In the check valve of a wafer pod's purge port, this part shuts off the gas and must open below 3 mbar, whichever way up the valve is fitted. From the rubber seat's face, along the opening direction, the seat has an 18 mm hole; the chamber is 26 across; a 5 mm boss begins at 2.5 and ends the lift, with a guide hole that narrows from 2.8 to 2.7 by 6.3; and the body ends at 7.0. A 7 mm coil spring round the boss rests at 5.0 and gives 0.06 N when 3.7 long; the valve runs dry in clean nitrogen, and 80,000 poppets are needed a year.

The opening pressure settles the diameter. A disc 20.5 across, sealing on a line about 20 across, opens at 0.06 N / 315 mm² = 190 Pa, or 1.9 mbar. A disc just covering the 18 hole would need more and leave little overlap.

- The face is relieved by 0.3, so that only a rim 0.4 wide touches the rubber and the small force is concentrated.
- At 1.3 thick, the disc leaves the spring its 3.7 and lifts 1.2 before it meets the boss.
- A 2.4 stem, 4.2 long, guides it. Fully lifted it ends at 6.7, inside the body.

I mould it in PEEK, which slides dry and stays clean. It weighs about 0.5 g, which raises or lowers the opening pressure by only 0.15 mbar, depending on which way up the valve is. The gate is on the disc's edge, off the sealing rim.

The model, in CadQuery:

```python
"""Poppet. Its narrow rim seals on the seat, and about 2 mbar lifts it against its spring.

It opens toward +Z. The seat's face, from which the brief measures, is at Z = SEAT_T.
"""

import math

import cadquery as cq

DRAFT = 1
VALVE_H = 8.5
SEAT_T = 1.5
DISC_D = 20.5
DISC_T = 1.3
LIFT = 1.2
STEM_D = 2.4

disc_top = SEAT_T + DISC_T
stem_top = VALVE_H - LIFT - 0.3
rim_r = DISC_D / 2 - DISC_T * math.tan(math.radians(DRAFT))
stem_r = STEM_D / 2 - (stem_top - disc_top) * math.tan(math.radians(0.5))

# Half section, from the recess floor out around the rim and up the stem
poppet = (
    cq.Workplane("XZ")
    .polyline(
        [
            (0, SEAT_T + 0.3),
            ((DISC_D - 0.8) / 2 - 0.3, SEAT_T + 0.3),
            ((DISC_D - 0.8) / 2, SEAT_T),
            (rim_r, SEAT_T),
            (DISC_D / 2, disc_top),
            (STEM_D / 2, disc_top),
            (stem_r, stem_top),
            (0, stem_top),
        ]
    )
    .close()
    .revolve(360, (0, 0, 0), (0, 1, 0))
)

result = poppet
```
